- Hangs one wheel's gearmotor under the platform of a small robot.
- Datum: the gearbox's front face and the motor's axis, which is level and 57 mm above the floor.
- Gearbox: 37 mm across, behind the face; six M3 threads, 4 mm deep, on a 31 mm circle, the first level with the axis. A 12 mm boss, 6 mm high, stands 7 mm below the axis.
- A 22 mm hub turns on the boss's centre line, from 6.5 mm in front of the face.
- Platform: its underside is 24 mm above the axis; M3 holes 8 and 32 mm behind the face, 15 mm to either side.
- Load: up to 33 N upward from the floor, 59 mm in front of the face; torque 1.2 N·m.
- Keep 30 mm clear of the floor.
- Indoors; 3,000 a year.

One angle does the job: a face for the gearbox and a leg under the platform. It is laser-cut from 2.5 mm DC01, bent once at 1.5 mm inside radius and powder coated.

The wheel's load bends the face most just below the upper gearbox screws, where the holes and the boss's slot leave about 20 mm of the 40 mm width. There, 33 N × 58 mm gives about 90 MPa, safe for mild steel.

The leg is 42 mm long and reaches past the rear screws. Its underside clears the gearbox by 3 mm. Below the axis the face is rounded at 20 mm, so it stays 37 mm above the floor.

The gearbox screws are countersunk. Cap heads would leave the turning hub 1 mm; flush ones leave 4 mm. The boss passes a 13 mm wide slot that reaches equally far up and down, so the gearbox also fits with its shaft on top.

The part in CadQuery (millimetres):

```python
"""Bracket."""

import math
import cadquery as cq

SHAFT_DROP = 7  # the output lies below the motor's axis
BRACKET_HOLES = [(86, 15), (62, 15)]  # each on both sides of every axle
BRACKET_T = 2.5
BRACKET_W = 40
BRACKET_BEND_R = 1.5
BRACKET_RISE = 24  # motor axis to the deck's underside
BRACKET_LEG = 42  # under the deck
BRACKET_CORNER_R = 3
BOSS_SLOT_W = 13
FACE_R = 94  # chassis centre to the gearbox face
FACE_PCD = 31  # 37 mm gearbox face: six M3 on 31, boss 12
CLEAR = {2.5: 2.7, 3: 3.4, 4: 4.4, 5: 5.4}  # clearance holes
COUNTERSINK = {2.5: 5.5, 3: 6.3}


def polar(r, angle, about=(0, 0)):
    return about[0] + r * math.cos(math.radians(angle)), about[1] + r * math.sin(math.radians(angle))


FACE_HOLES = [polar(FACE_PCD / 2, a) for a in range(0, 360, 60)]
BRACKET_BOLTS = [(side * t, r - FACE_R) for r, t in BRACKET_HOLES for side in (1, -1)]  # x and z on the bracket

under = BRACKET_RISE - BRACKET_T
bracket = (
    cq.Workplane("YZ")
    .polyline([(0, 0), (under, 0), (under, BRACKET_T - BRACKET_LEG), (BRACKET_RISE, BRACKET_T - BRACKET_LEG), (BRACKET_RISE, BRACKET_T), (0, BRACKET_T)])
    .close()
    .extrude(BRACKET_W / 2, both=True)
    .edges(cq.selectors.NearestToPointSelector((0, under, 0)))
    .fillet(BRACKET_BEND_R)
    .edges(cq.selectors.NearestToPointSelector((0, BRACKET_RISE, BRACKET_T)))
    .fillet(BRACKET_BEND_R + BRACKET_T)
    .faces("<Z")
    .edges("|Y")
    .fillet(BRACKET_CORNER_R)
)
bracket = bracket.union(cq.Workplane("XY").circle(BRACKET_W / 2).extrude(BRACKET_T))
bracket = bracket.cut(
    cq.Workplane("XY").slot2D(2 * SHAFT_DROP + BOSS_SLOT_W, BOSS_SLOT_W, 90).extrude(BRACKET_T)
)
bracket = (
    bracket.copyWorkplane(cq.Workplane("XY", origin=(0, 0, BRACKET_T)))
    .pushPoints(FACE_HOLES)
    .cskHole(CLEAR[3], COUNTERSINK[3], 90)
    .copyWorkplane(cq.Workplane("XZ", origin=(0, under, 0)))
    .pushPoints(BRACKET_BOLTS)
    .hole(CLEAR[3])
)

result = bracket
```
